In a robot's wrist, one drive turns the hand left and right and a second one rolls it. Join the two; 200 a year.

The yaw axis is z and the roll axis is x; they cross at the datum. Both drives are 56 mm in diameter and 46 long. The yaw drive stands above, its lower end at z 35, with four M3 on a 50 mm circle at 45 degrees and a socket in its middle. The roll drive lies along x, its front at x 29, with six M3 on a 50 mm circle and a 35 mm output. A lead joins the drives' rear sockets.

The head of the front screw at y 25, z 0, 5.5 wide and 3 high, is also the roll stop. The tool's disc turns from x 33.5 on, and the head's tip must not pass x 35.5. Your part yaws 90 degrees each way, with a fixed plate at x -34, a fixed cheek on each side of it that ends at x -32.5, from 26 mm off the middle outward, and a rim at z 39. The load is 3.5 N m from the hand, with 7 N m peaks from either drive.

The part is a saddle: a roof under the yaw drive, a ring in front of the roll drive, and a web at the roof's front edge that joins them, 6 mm thick and 30 mm wide on top. I mill it in one piece from 6061, from the top, the back and the front, as a joint between roof and ring would sit where the hand's load turns the corner.

The roof is 6 mm thick, round, 61 mm across. Its sides reach down to z 14 past the roll drive, about 3 mm thick at the middle, and stiffen it like ribs. The roof clears the roll drive's case by about 1 mm.

The ring is 4 mm thick and ends at x 33, 0.5 mm before the turning disc. The stop screw stands in a spotface 1 mm deep. Without that its head would end at x 36 and rub on the tool.

A 36 mm hole in the roof, with a 14 mm slot out to the back, lets the lead through to the yaw drive's socket. At 90 degrees of yaw the ring's edge still passes the fixed plate by 4 mm, and the end of the cheek beside it by 2.5 mm.

The model, in build123d:

```python
"""Roll holder."""

import math
from collections import namedtuple
from build123d import *

X = Vector(1, 0, 0)
Z = Vector(0, 0, 1)
SIDES = (1, -1)
CUT = Mode.SUBTRACT
CLEAR = {2: 2.4, 3: 3.4, 4: 4.5, 5: 5.5, 6: 6.6, 8: 9}
SINK = 2.24  # ISO 10642 head, in diameters
SMALL_D, SMALL_L = 56, 46
OUTPUT_PROUD = 1
OUTPUT_HOLE = 36
CASE_PCD = 50
PIN_D = 5.5
ROLL_X = 30
CABLE_BORE = 14
CUP_TOP = 84
CUP_END = 3
HOLDER_D, HOLDER_T, HOLDER_SKIRT, HOLDER_CHANNEL, HOLDER_RING_D, HOLDER_RING_T, HOLDER_WEB, HOLDER_NECK_R = 61, 6, 14, 44, 60, 4, 30, 4.5
HOLDER_TOP = CUP_TOP - CUP_END - SMALL_L
HOLDER_WINDOW, HOLDER_SPOTFACE = 36, 1


def aim(point, way):
    return Plane(point, z_dir=way).location


def circle(d, count, first=0):
    """Evenly spaced points on a circle."""
    turns = [math.radians(first + 360 * k / count) for k in range(count)]
    return [(d / 2 * math.cos(t), d / 2 * math.sin(t)) for t in turns]


def on_x(x, spots, centre=(0, 0)):
    return [(x, centre[0] + y, centre[1] + z) for y, z in spots]


def on_z(z, spots, centre=(0, 0)):
    return [(centre[0] + x, centre[1] + y, z) for x, y in spots]


CASE_FOUR = circle(CASE_PCD, 4, 45)
AXIAL_SIX = circle(CASE_PCD, 6)  # the roll drive's front screws, from the y axis on; the first is the stop
Hole = namedtuple("Hole", "at out d depth mouth blind")
hole_table = []  # every hole of the pieces built so far, as a drawing would list them


def boss(points, way, d, length, lead=0, mode=Mode.ADD):
    """Round bosses that rise along way, with a lead-in at the tip."""
    up = (Align.CENTER, Align.CENTER, Align.MIN)
    with Locations(*[aim(p, way) for p in points]):
        Cylinder(d / 2, length - lead, align=up, mode=mode)
        if lead:
            with Locations((0, 0, length - lead)):
                Cone(d / 2, d / 2 - lead, lead, align=up, mode=mode)


def holes(points, out, d, depth, mouth=0, blind=False):
    """Holes in a face that looks along out, countersunk to the diameter mouth."""
    hole_table.extend(Hole(Vector(p), out, d, depth, mouth, blind) for p in points)
    boss(points, -out, d, depth, mode=CUT)
    if mouth:
        with Locations(*[aim(p, -out) for p in points]):
            Cone(mouth / 2, d / 2, (mouth - d) / 2, align=(Align.CENTER, Align.CENTER, Align.MIN), mode=CUT)


def countersunk(points, out, m, depth):
    holes(points, out, CLEAR[m], depth, SINK * m)


def lobe(centre, radius, corners, mode=Mode.ADD):
    """A circle, with tangents to the first and the last of the corners, which run anticlockwise round it."""
    def touch(p, way):
        dx, dy = p[0] - centre[0], p[1] - centre[1]
        turn = math.atan2(dy, dx) + way * math.acos(radius / math.hypot(dx, dy))
        return centre[0] + radius * math.cos(turn), centre[1] + radius * math.sin(turn)
    points = [touch(corners[0], -1), *corners, touch(corners[-1], 1)]
    arc = Edge.make_tangent_arc(points[-1], Vector(points[-1]) - Vector(points[-2]), points[0])
    add(Face(Wire([*Wire.make_polygon(points, close=False).edges(), arc])), mode=mode)


def round_at(sketch, points, radius):
    """Rounds the sketch's corners that lie nearest to the points."""
    fillet([sketch.vertices().sort_by_distance((*p, 0))[0] for p in points], radius)


def holder_plan():
    ring_x = ROLL_X - OUTPUT_PROUD
    with BuildSketch() as plan:
        Circle(HOLDER_D / 2)
        with Locations((ring_x + HOLDER_RING_T / 2, 0)):
            Rectangle(HOLDER_RING_T, HOLDER_RING_D)
        round_at(plan, [(ring_x, s * HOLDER_D / 6) for s in SIDES], HOLDER_NECK_R)
    return plan.sketch


ring_x, ceiling = ROLL_X - OUTPUT_PROUD, HOLDER_TOP - HOLDER_T
with BuildPart() as holder:
    extrude(Pos(0, 0, HOLDER_SKIRT) * holder_plan(), HOLDER_TOP - HOLDER_SKIRT)
    with BuildSketch(Plane.YZ.offset(ring_x - HOLDER_NECK_R)):  # the web's shoulders
        Circle(HOLDER_D)
        lobe((0, 0), HOLDER_RING_D / 2, [(s * HOLDER_WEB / 2, HOLDER_TOP) for s in SIDES], CUT)
    extrude(amount=HOLDER_D, mode=CUT)
    boss([(ring_x, 0, 0)], X, HOLDER_RING_D, HOLDER_RING_T)
    with BuildSketch(Plane.YZ.offset(ring_x)):  # saddle over the roll module
        Circle(SMALL_D / 2 + 0.2)
        RectangleRounded(HOLDER_CHANNEL + 11, 2 * ceiling, 6.5)
    extrude(amount=-HOLDER_D, mode=CUT)
    with BuildSketch(Plane.XY.offset(HOLDER_TOP)):  # way for the yaw module's lead
        Circle(HOLDER_WINDOW / 2)
        with Locations((-HOLDER_D / 4, 0)):
            SlotCenterToCenter(HOLDER_D / 2, CABLE_BORE)
    extrude(amount=-HOLDER_T, mode=CUT)
    holes(on_z(HOLDER_TOP, CASE_FOUR), Z, CLEAR[3], HOLDER_T)
    holes([(ring_x + HOLDER_RING_T, 0, 0)], X, OUTPUT_HOLE, HOLDER_RING_T)
    pin, *others = on_x(ring_x + HOLDER_RING_T, AXIAL_SIX)
    countersunk(others, X, 3, HOLDER_RING_T)
    holes([pin], X, CLEAR[3], HOLDER_RING_T)
    holes([pin], X, PIN_D + 0.2, HOLDER_SPOTFACE)

result = holder.part
```
